- Links a toy robot's arm to a cross beam at the back of its head, and lets the builder tip that beam until it meets the head.
- Datum: the point where the two joint axes cross at right angles.
- Arm: a level hole whose axis runs through the datum. The arm's near face is 4.1 mm away and it is 7.8 mm thick. The hole is 4.85 mm, with recesses 6 mm across and 0.8 mm deep at both mouths.
- Cross beam: its face is 4.1 mm from the datum, and a 4.8 mm pin with a 5.3 mm end lip comes out of it, reaching 8 mm along the second axis. At its root the pin has a collar 5.9 mm across, which stands 0.9 mm out of the beam's face.
- Motion: turns in the arm by hand, to 39° above level, and should stay there while the head is fitted.
- Load: the weight of the 142 g car when lifted by the beam.
- Taken apart and rebuilt many times; 40,000 a year.

One side meets a hole and the other a pin, so the piece is an eye with a pin end growing from it. That saves a loose pin and fits within the 4.1 mm to each neighbour.

The eye is 7.4 mm across and 7.8 mm tall, with a 4.85 mm hole recessed at both mouths. The pin end is a 4.8 mm tube, slit 1.2 mm wide into two arms. Their lips measure 5.3 mm and snap into the recess on the arm's far side. The lips are ramped both ways, so a pull releases them. Four ribs, 4.92 mm across, rub in the hole and hold the chosen angle.

The sprung arms bend at every rebuild, so the material is acetal. It is injection-moulded, with the mould parted across the eye's hole. The slit opens in the same direction, and only the tube's bore needs a sliding core pin.

CAD program (FreeCAD, mm):

```python
"""Swivel. A brick pin hole along z, with a pin end along x."""

import FreeCAD as App
import Part
from FreeCAD import Vector
from math import degrees, radians, tan

PITCH = 8.0
BEAM_W, BEAM_T = 7.4, 7.8
HOLE_D, RECESS_D, RECESS_FLOOR_D, RECESS_H = 4.85, 6.2, 6.0, 0.8
LEAD_IN = 0.2
DRAFT = 0.6
SLOPE = tan(radians(DRAFT))
PIN_D, PIN_BORE, PIN_HALF = 4.8, 3.2, 7.9
COLLAR_D, COLLAR_H = 5.9, 1.6
LIP_D, LIP_AT, LIP_LAND, LIP_W = 5.3, 7.25, 0.05, 2.0
SLOT_W, SLOT_L = 1.2, 6.8
RIB_D, RIB_W, RIB_FROM, RIB_TO = 4.92, 0.7, 1.6, 6.0
SWIVEL_NECK = 6.3


def pin_hole():
    """Brick pin hole: a drafted bore with a lead-in, and a recess for the pin's collar or lip at both mouths."""
    top, floor, r = BEAM_T / 2, BEAM_T / 2 - RECESS_H, HOLE_D / 2
    bore = r + (floor - LEAD_IN) * SLOPE
    mouth = [(bore, floor - LEAD_IN), (bore + LEAD_IN, floor), (RECESS_FLOOR_D / 2, floor), (RECESS_D / 2, top), (RECESS_D / 2, top + 0.1), (0, top + 0.1)]
    far = [(x, -z) for x, z in reversed(mouth)] + [(r, 0)]
    return turned(far + mouth)


def polygon(points):
    return Part.Face(Part.makePolygon(points + [points[0]]))


def turned(points, start=0, angle=360):
    """A half section (radius, height), revolved about z."""
    section = polygon([Vector(x, 0, z) for x, z in points])
    section.rotate(Vector(0, 0, 0), Vector(0, 0, 1), start)
    return section.revolve(Vector(0, 0, 0), Vector(0, 0, 1), angle)


def pin_end():
    """One end of a friction pin along z: a tube with four ribs, slit into two arms that each carry a lip, ramped both ways so that it lets go."""
    r, crest = PIN_D / 2, LIP_AT + (LIP_D - PIN_D) / 2
    root = -(PITCH - BEAM_W) / 2  # the collar reaches down into the neck
    pin = turned([(0, root), (COLLAR_D / 2, root), (COLLAR_D / 2, COLLAR_H / 2), (r, COLLAR_H / 2), (r, PIN_HALF), (0, PIN_HALF)])
    lip = [(r - 0.3, LIP_AT), (r, LIP_AT), (LIP_D / 2, crest), (LIP_D / 2, crest + LIP_LAND), (r, PIN_HALF), (r - 0.3, PIN_HALF)]
    rib = [(r - 0.3, RIB_FROM), (r, RIB_FROM), (RIB_D / 2, RIB_FROM + 0.4), (RIB_D / 2, RIB_TO - 0.4), (r, RIB_TO), (r - 0.3, RIB_TO)]
    grips = []
    for section, width, angles in ((lip, LIP_W, (0, 180)), (rib, RIB_W, (45, 135, 225, 315))):
        arc = degrees(width / r)
        for angle in angles:
            grips.append(turned(section, angle - arc / 2, arc))
    pin = pin.multiFuse(grips).removeSplitter()
    pin = pin.cut(turned([(0, 0), (PIN_BORE / 2, 0), (PIN_BORE / 2 + PIN_HALF * SLOPE, PIN_HALF), (0, PIN_HALF)]))

    # slit with a round end
    w, y = SLOT_W / 2, -LIP_D
    low, high = PIN_HALF - SLOT_L + w, PIN_HALF + SLOT_W
    end = Part.Arc(Vector(-w, y, low), Vector(0, y, low - w), Vector(w, y, low)).toShape()
    sides = Part.makePolygon([Vector(w, y, low), Vector(w, y, high), Vector(-w, y, high), Vector(-w, y, low)])
    slit = Part.Face(Part.Wire([end] + sides.Edges)).extrude(Vector(0, 2 * LIP_D, 0))
    return pin.cut(slit)


# body, drafted both ways from the middle
top, inset = BEAM_T / 2, BEAM_T / 2 * SLOPE
r, n = BEAM_W / 2, SWIVEL_NECK / 2
barrel = turned([(0, -top), (r - inset, -top), (r, 0), (r - inset, top), (0, top)])
side = polygon([Vector(x, -top, z) for x, z in [(0, -top), (top - inset, -top), (top, 0), (top - inset, top), (0, top)]])
front = polygon([Vector(0, y, z) for y, z in [(-n + inset, -top), (n - inset, -top), (n, 0), (n - inset, top), (-n + inset, top), (-n, 0)]])
neck = side.extrude(Vector(0, BEAM_T, 0)).common(front.extrude(Vector(BEAM_T, 0, 0)))
swivel = barrel.fuse(neck).removeSplitter()

# pin end: its z along x, its x along y
pin = pin_end()
pin.Placement = App.Placement(Vector(PITCH / 2, 0, 0), App.Rotation(Vector(1, 1, 1), 120))
swivel = swivel.fuse(pin).removeSplitter()

swivel = swivel.cut(pin_hole())

result = swivel
Part.show(result)
```
